A gearmotor swings a robotic thumb through one pair of gears, and the pinion on its shaft is wanted. The larger gear is formed on the thumb's housing: 19 right-hand teeth, normal module 0.8, pressure angle 20°, helix 30°, thinned by 0.1 mm for backlash, at 15.7 mm centres. Measured from the gearbox's output face, those teeth run from 2.1 to 7.9 mm. The shaft is 3 mm thick and 10 long, with a flat 1 mm from its axis that starts at 1.95; a bush round it stands 0.7 proud of the face. Torque reaches 0.24 N·m, in both directions and at no more than 15 rpm. A spring on the thumb keeps the teeth on one flank. The hand is made 20 times a year, each with one pinion.

The centre distance and the mating gear settle the count: 2 × 15.7 × cos 30° / 0.8 = 34 teeth in all, so 15 here, left-handed. The pitch circle is 13.9 mm, and 0.24 N·m makes a tooth force of 0.24 / 0.0069 = 35 N, spread over a 5.8 mm face. At 15 rpm that is light work for nylon.

Cutting helical teeth for 20 pieces would cost more than printing them. The pinion is made by nylon powder printing with its bore upright, so that the bore comes out round. The teeth are thinned by 0.1 mm, which with the mating gear gives 0.2 mm of backlash for printing errors; the thumb's spring takes it up.

A 6.4 mm hub reaches up to 0.2 mm from the gearbox's bush. The D bore is 0.1 mm over the shaft, as a gap for adhesive. The flat can't carry the torque alone: it is 2.24 mm wide and held over 5.75 mm, so 0.24 N·m would press its edge into the nylon at 3 × 240 / (1.12² × 5.75) = 100 N/mm², twice what nylon 12 bears. The bond must carry it: 240 / 1.5 = 160 N on some 48 mm² round the shaft, or 3.3 N/mm². It also holds the pinion against the helix's thrust of 35 × tan 30° = 20 N along the shaft. So shaft and bore are roughened and degreased, and the gap is filled with a toughened epoxy. Its grip on nylon varies: before the first hand is built, a pinion bonded to a loose shaft must bear 0.36 N·m, half as much again as the peak.

The model, in build123d:

```python
"""Swing pinion. z runs along its axis: the gearbox's output face is at z = -31.5, and the shaft points down from it."""

import math
from build123d import *

GLUE_GAP, SETTING = 0.1, 0.2  # round a shaft that is bonded or slides in a printed seat; along it, to set it before the bond cures
LEAD_IN = 0.3
SHAFT = 3
SHAFT_FLAT = 1.0
FLAT_START = 1.95
BUSH = 0.7
GEAR_MODULE = 0.8
GEAR_PRESSURE = 20
GEAR_HELIX = 30
PINION_TEETH = 15
GEAR_SPAN = (-39.4, -33.6)
GEAR_BACKLASH = 0.2
SWING_MOTOR_FACE = -31.5


def step(point, length, angle):
    return point[0] + length * math.cos(math.radians(angle)), point[1] + length * math.sin(math.radians(angle))


def outline(*corners):
    """A polygon; a third number rounds that corner."""
    with BuildSketch() as sketch:
        Polygon(*[c[:2] for c in corners], align=None)
        for c in corners:
            if len(c) > 2:
                fillet(sketch.vertices().sort_by_distance((c[0], c[1], 0))[0], c[2])
    return sketch.sketch


def rect(x0, x1, y0, y1, radius=0):
    r = (radius,) if radius else ()
    return outline((x0, y0, *r), (x1, y0, *r), (x1, y1, *r), (x0, y1, *r))


def discs(diameter, *centres):
    with BuildSketch() as sketch:
        with Locations(*[c[:2] for c in centres or [(0, 0)]]):
            Circle(diameter / 2)
    return sketch.sketch


def contour(*runs):
    """A closed outline of ("spline", points) and ("arcs", points); straight lines close the gaps between them."""
    with BuildSketch() as sketch:
        with BuildLine():
            for (kind, points), (_, after) in zip(runs, runs[1:] + runs[:1]):
                if kind == "arcs":
                    for i in range(0, len(points) - 2, 2):
                        ThreePointArc(*points[i:i + 3])
                elif len(points) > 1:
                    Spline(points)
                if points[-1] != after[0]:
                    Line(points[-1], after[0])
        make_face()
    return sketch.sketch


def d_shape(diameter, flat, more=0.0):
    """A round section with a flat on its +x side."""
    return discs(diameter + more) - rect(flat + more / 2, diameter, -diameter, diameter)


def pad(sketch, start, end, on=Plane.XY, mode=Mode.ADD):
    extrude(on.offset(start).location * sketch, amount=abs(end - start), dir=on.z_dir * math.copysign(1, end - start), mode=mode)


def pocket(sketch, start, end, on=Plane.XY):
    pad(sketch, start, end, on, Mode.SUBTRACT)


def turn(*corners, on=Plane.XY, mode=Mode.ADD):
    """Revolves an outline of (radius, height) about the plane's normal."""
    revolve(on.location * Plane.XZ.location * outline(*corners), Axis(on.origin, on.z_dir), mode=mode)


def seat(diameter, mouth, floor, on=Plane.XY, lead=LEAD_IN):
    """A bore with a lead-in chamfer at its mouth."""
    r, inward = diameter / 2, math.copysign(lead, floor - mouth)
    turn((0, mouth), (r + lead, mouth), (r, mouth + inward), (r, floor), (0, floor), on=on, mode=Mode.SUBTRACT)


def helical_gear(teeth, hand, first):
    """Involute teeth over GEAR_SPAN along z; halfway up, the first tooth points at that angle."""
    slant = math.cos(math.radians(GEAR_HELIX))
    pitch, pressure = GEAR_MODULE / slant * teeth / 2, math.atan(math.tan(math.radians(GEAR_PRESSURE)) / slant)
    base, tip, root = pitch * math.cos(pressure), pitch + GEAR_MODULE, pitch - 1.25 * GEAR_MODULE
    involute = lambda a: math.tan(a) - a
    half = lambda r: math.degrees(math.pi / 2 / teeth - GEAR_BACKLASH / 4 / pitch + involute(pressure) - involute(math.acos(min(base / r, 1))))
    twist = hand * math.degrees((GEAR_SPAN[1] - GEAR_SPAN[0]) * math.tan(math.radians(GEAR_HELIX)) / pitch)
    radii = [root + (tip - root) * k / 5 for k in range(6)]
    flanks = [("spline", [step((0, 0), r, first - twist / 2 + 360 * k / teeth + side * half(r)) for r in radii[::-side]]) for k in range(teeth) for side in (-1, 1)]
    face = (Pos(0, 0, GEAR_SPAN[0]) * contour(*flanks)).face()
    return Solid.extrude_linear_with_rotation(face, (0, 0, GEAR_SPAN[0]), (0, 0, GEAR_SPAN[1] - GEAR_SPAN[0]), twist)


with BuildPart() as pinion:
    add(helical_gear(PINION_TEETH, -1, -90 + 180 / PINION_TEETH))
    pad(discs(6.4), GEAR_SPAN[1], SWING_MOTOR_FACE - BUSH - SETTING)
    seat(SHAFT + GLUE_GAP, SWING_MOTOR_FACE - BUSH - SETTING, SWING_MOTOR_FACE - FLAT_START - SETTING)
    pocket(Rot(0, 0, 90) * d_shape(SHAFT, SHAFT_FLAT, GLUE_GAP), GEAR_SPAN[0], SWING_MOTOR_FACE - FLAT_START)

result = pinion.part
```
